Inside the glass piston of a small Stirling engine, this piece links the piston to its connecting rod. The piston is a cup 12 mm across inside and 24.5 mm tall, with a 1 mm floor, and can't be drilled. The rod ends in an eye of 1 mm wire, 1.3 mm inside and 3.3 mm outside, and swings 5.6° either way on an ISO 2338 pin of 1.2 × 4 mm. The pin's axis crosses the piston's centreline 11.5 mm above the cup's floor. Force is at most 3 N, up or down. Every gram moves with the piston and has to be balanced. We build 30,000 engines a year.

Glass that can't be drilled leaves a bond, so the fork stands on a foot of 11.8 × 1.5 mm. It centres itself in the cup with 0.1 mm a side, and 3 N on the 102 mm² inside its chamfer is only 0.03 MPa. To keep it light I turn it from 6061 aluminium, then cross-drill and slot it.

The post is 3.5 mm across. A 1.2 mm slot gives the wire eye 0.2 mm of side play, and runs 2 mm below the pin, where the eye needs 1.65 mm.

The two cheeks have different holes. The pin slips through the first, at 1.3 mm, and is tight only in the second, at 1.18 mm. If both gripped, pressing the pin would push the first cheek in on the eye and could jam the rod. The second cheek lies on the anvil during pressing.

The part in CadQuery (millimetres):

```python
"""Piston fork. The pin slips through the first cheek and is tight only in the second, so pressing it in can't close the slot."""

import cadquery as cq

CYLINDER_BORE = 14
PISTON_WALL = 1
EYE_PLAY = 0.1
FORK_D, FORK_SLOT, FORK_TOP, FORK_THROAT, FORK_ROUND = 3.5, 1.2, 1.7, 2, 0.8
FORK_PIN_D = 1.2
POST_H, POST_FOOT_T = 11.5, 1.5             # fork on the piston's floor, whose foot centres it in the cup
TIGHT = 0.02
GLUE_GAP, BREAK = 0.1, 0.2
FORK_HOLE = FORK_PIN_D - TIGHT
POST_FOOT_D = CYLINDER_BORE - 2 * (PISTON_WALL + GLUE_GAP)


def pin(d, length, edge=BREAK):
    return cq.Workplane("XY").circle(d / 2).extrude(length).edges("%CIRCLE").chamfer(edge)


def fork(height, hole):
    """A round fork that stands on z = 0, with its pin along x at this height."""
    body = (
        cq.Workplane("XY")
        .circle(FORK_D / 2)
        .extrude(height + FORK_TOP)
        .faces(">Z")
        .edges()
        .fillet(FORK_ROUND)
    )
    slot = (
        cq.Workplane("XY", origin=(0, 0, height - FORK_THROAT))
        .rect(FORK_SLOT, 2 * FORK_D)
        .extrude(FORK_THROAT + FORK_TOP)
    )
    pin_hole = (
        cq.Workplane("YZ", origin=(0, 0, height))
        .circle(hole / 2)
        .extrude(FORK_D, both=True)
    )
    return body.cut(slot).cut(pin_hole)


clearance_hole = (
    cq.Workplane("YZ", origin=(0, 0, POST_H))
    .circle((FORK_PIN_D + EYE_PLAY) / 2)
    .extrude(-FORK_D)
)

post = fork(POST_H, FORK_HOLE).union(pin(POST_FOOT_D, POST_FOOT_T)).cut(clearance_hole)

result = post
```
